- The shell of a belt pulley in a narrow conveyor, used at the drive end and at the tail.
- Belt: 190 mm wide, 2 mm thick. It must run level off a slider bed whose top lies 44 mm over the pulley's axis, and must stay in the middle without side guides.
- Side plates stand 200 mm apart, face to face.
- Two steel discs, 80.94 mm in diameter and 12 mm thick, carry the shell on its shaft. Their inner faces lie 83 mm from the middle, and they are welded in.
- Torque 24 Nm rated, up to 40 Nm at the gearmotor's peak; the belt presses with up to 500 N.
- 160 a year; oil mist.

The bed's height fixes the diameter: 2 x 44 = 88 mm. The length is 194 mm, which covers the belt and leaves 3 mm to each side plate.

To steer the belt, the middle half is cylindrical and each outer quarter falls by 0.5 mm in radius. A belt that wanders climbs back to the larger diameter.

It is turned from S235 tube, which welds to the discs. The wall is 4 mm. At each end an 81 mm seat, 14 mm deep, takes a disc against a shoulder. The disc then sits 2 mm inside the end, and this step holds the weld clear of the side plate. Over the seats the wall is still about 3 mm.

The seats are turned first and the crowned face after them, so that the face runs true to the discs.

CAD program (CadQuery, mm):

```python
"""Cross drum."""

import cadquery as cq

BELT = 190
DRUM_D = 88
DRUM_WALL = 4
BELT_GAP = 5
PULLEY_CROWN = 0.5  # the outer quarters of each drum fall by the crown, which keeps the belt in the middle
PULLEY_DISC = 81
PULLEY_SEAT = 14
DRUM_GAP = 3

half = BELT / 2 + BELT_GAP
drum_end = half - DRUM_GAP

r, bore, seat = DRUM_D / 2, DRUM_D / 2 - DRUM_WALL, PULLEY_DISC / 2
side = [
    (r, drum_end / 2),
    (r - PULLEY_CROWN, drum_end),
    (seat + 0.5, drum_end),
    (seat, drum_end - 0.5),
    (seat, drum_end - PULLEY_SEAT),
    (bore, drum_end - PULLEY_SEAT),
]
drum_profile = side + [(x, -z) for x, z in side[::-1]]

# A profile of (radius, z) turned about z.
result = cq.Workplane("XZ").polyline(drum_profile).close().revolve(360, (0, 0, 0), (0, 1, 0))
```
